The service door of a load port's sheet cabinet needs something to shut against and something for its cam lock to catch, in one piece fixed behind the cabinet's 1.2 mm front. Taking depths from the front's outer face and widths from the door's middle, the opening ends at 130 mm and the front is flat to 149 mm, with two M3 screws coming through at 138 mm, 13 mm above and below the lock's height; the door's folded edge, 128 mm out, ends 12 mm deep, and the 16 mm wide cam swings a quarter turn in a plane 16.2 mm deep until its tip reaches 130 mm. Someone may lean on the door's lock side with 250 N; 100 are needed a year.

Door and cam meet the strike from opposite sides, 12 and 16.2 mm deep, so a lip 4.2 mm thick fits between them. The door's folded edge shuts on its front and the cam closes on its back. The lip reaches in to 122 mm, which gives the cam 8 mm of overlap.

The lip grows from a body 14 mm wide and 15 mm deep that lies against the cabinet's sheet. The body starts at 131 mm, clear of the door, and ends 4 mm before the front begins to curve. Two blind M3 threads take screws from outside.

A 250 N lean acts about 3.1 mm from the lip's root: 250 × 3.1 / (40 × 4.2² / 6) = 7 MPa over the 40 mm height. Aluminium 6061-T6 carries that easily, and the stepped shape is milled from solid. Chamfers of 1 mm round the back lead the turning cam on.

The part in CadQuery (millimetres):

```python
"""Door strike. The cabinet's front lies on x = 0 and the door's middle on y = 0, with the lock toward -y at z = 435; chamfers lead the cam onto the strike's back."""

import cadquery as cq

PITCH = {3: 0.5, 4: 0.7, 5: 0.8, 6: 1, 8: 1.25, 10: 1.5}  # metric coarse threads
BREAK = 0.5
SKIN = 1.2
DOOR_Z = (170, 700)
DOOR_FLANGE = 12
LOCK_AT = (-95, sum(DOOR_Z) / 2)
LOCK_L = 16
LOCK_PLAY = 0.2
STRIKE_Y, STRIKE_LIP_Y, STRIKE_L, STRIKE_PITCH = (-145, -131), -122, 40, 26  # the door shuts on its lip, and the cam turns in behind


def blind_threads(body, plane, points, m, engaged):
    """Tapped 1.5 pitches past the screw's tip, and drilled 1.5 further."""
    return (
        body.copyWorkplane(plane)
        .pushPoints(points)
        .circle(m / 2)
        .cutBlind(engaged + 1.5 * PITCH[m])
        .copyWorkplane(plane)
        .pushPoints(points)
        .circle((m - PITCH[m]) / 2)
        .cutBlind(engaged + 3 * PITCH[m])
    )


STRIKE_HOLES = [(sum(STRIKE_Y) / 2, LOCK_AT[1] + dz) for dz in (-STRIKE_PITCH / 2, STRIKE_PITCH / 2)]

(outer, inner), back = STRIKE_Y, LOCK_L + LOCK_PLAY
edge = [(SKIN, outer), (back, outer), (back, STRIKE_LIP_Y), (DOOR_FLANGE, STRIKE_LIP_Y), (DOOR_FLANGE, inner), (SKIN, inner)]
strike = (
    cq.Workplane("XY", origin=(0, 0, LOCK_AT[1]))
    .polyline(edge)
    .close()
    .extrude(STRIKE_L / 2, both=True)
    .faces(">X")
    .edges()
    .chamfer(2 * BREAK)
)
strike = blind_threads(strike, cq.Workplane("YZ", origin=(SKIN, 0, 0)), STRIKE_HOLES, 3, 7)

result = strike
```
